- Ties the front frame of a drum pedal to its heel block and carries both on the floor pads. 50,000 a year.
- Datum: centreline, below the beater shaft; x runs toward the heel.
- Frame on top, x −58 to 42, up to 120 mm wide: M5 countersunk screws from below at (33, ±50) and (−24, ±29). Behind x = 21 it stands only on two feet, 77 mm apart, and leaves the plate free between them.
- Heel block on top, x 209 to 284, 71 mm wide at most: the same screws at (216, 0) and (252, ±17). Forward of x = 232 its underside can be relieved by 3.4 mm beside the middle screw.
- Screw heads are 10 mm across, with 90° cones, and may not stand into the floor.
- Pads 4 mm thick underneath, x −58 to −2 and 243 to 282.
- An optional helper spring needs 4 mm holes at (38, 0) and (95, 0).
- Worst load: 700 N down at x = 220.
- Scuffs, sweat, dust.

The load stands 23 mm ahead of the heel pad, so the front pad pushes back with 700 × 23 / 245 = 66 N. Just before the heel block that makes about 14 Nm.

I stamp the plate from 2.5 mm S235 and powder coat it. Flat, its 75 mm width there would see about 180 MPa and hold, but feel springy. Two beads, 3 mm high and 8 mm wide on top, make it about four times as stiff and bring the stress to about 120 MPa. They run on under the heel block, so they don't end where the bending is greatest, and they turn 2.5° inward with the plate's taper.

The outline is 346 mm long, 122 mm wide at the frame and 66 mm at the heel, with 8 mm corners. The countersinks are 1.75 mm deep and end within the sheet. Two slots, 6 mm wide, lie on the centreline between the spring holes and beyond them.

CAD program (OpenSCAD, mm):

```openscad
// Base plate.

$fn = 96;

PLATE_T = 2.5;
PLATE_PLAN = [[-60, 34], [-21, 61], [43, 61], [212, 37], [286, 33]];
PLATE_R = 8;
BEAD_X = 127;
BEAD_Y = 26;
BEAD_TURN = 2.5;
BEAD_L = 198;
BEAD_W = 8;
BEAD_R = 3;
BEAD_H = 3;
SLOTS = [[52, 82], [113, 128]];
SLOT_W = 6;
SPARE_HOLES = [[38, 0], [95, 0]];  // the holes take an optional helper spring
SPARE_D = 4;
FRAME_SCREWS = [[33, -50], [33, 50], [-24, -29], [-24, 29]];
HEEL_SCREWS = [[216, 0], [252, -17], [252, 17]];
SINK_D = 10;
SINK_HOLE = 6.5;
eps = 0.01;

// A whole outline from its +y half.
function both(half) = concat(
    [for (p = half) [p[0], -p[1]]],
    [for (i = [len(half) - 1 : -1 : 0]) half[i]]
);

// The plate's two beads, standing on z = 0, with their flanks run on by eps below it.
module beads() {
    for (side = [0, 1])
        mirror([0, side, 0])
            translate([BEAD_X, BEAD_Y, -eps])
                rotate(-BEAD_TURN)
                    hull()
                        for (x = [-1, 1], y = [-1, 1])
                            translate([x * (BEAD_L / 2 - BEAD_R), y * (BEAD_W / 2 - BEAD_R), 0])
                                cylinder(h = BEAD_H + eps, r1 = BEAD_R + BEAD_H + eps, r2 = BEAD_R);
}

module blank() {
    linear_extrude(PLATE_T)
        // inner corners, then outer corners
        offset(r = -PLATE_R) offset(delta = PLATE_R)
            offset(r = PLATE_R) offset(delta = -PLATE_R)
                polygon(both(PLATE_PLAN));
}

module hole(d) {
    translate([0, 0, -eps])
        cylinder(h = PLATE_T + 2 * eps, d = d);
}

// Screw hole with a 90 degree countersink in the underside.
module csk_hole() {
    hole(SINK_HOLE);
    translate([0, 0, -eps])
        cylinder(h = SINK_D / 2 + eps, r1 = SINK_D / 2 + eps, r2 = 0);
}

difference() {
    union() {
        blank();
        translate([0, 0, PLATE_T]) beads();
    }
    beads();

    for (slot = SLOTS)
        hull()
            for (x = slot)
                translate([x, 0, 0]) hole(SLOT_W);

    for (p = SPARE_HOLES)
        translate(p) hole(SPARE_D);

    for (p = concat(FRAME_SCREWS, HEEL_SCREWS))
        translate(p) csk_hole();
}
```
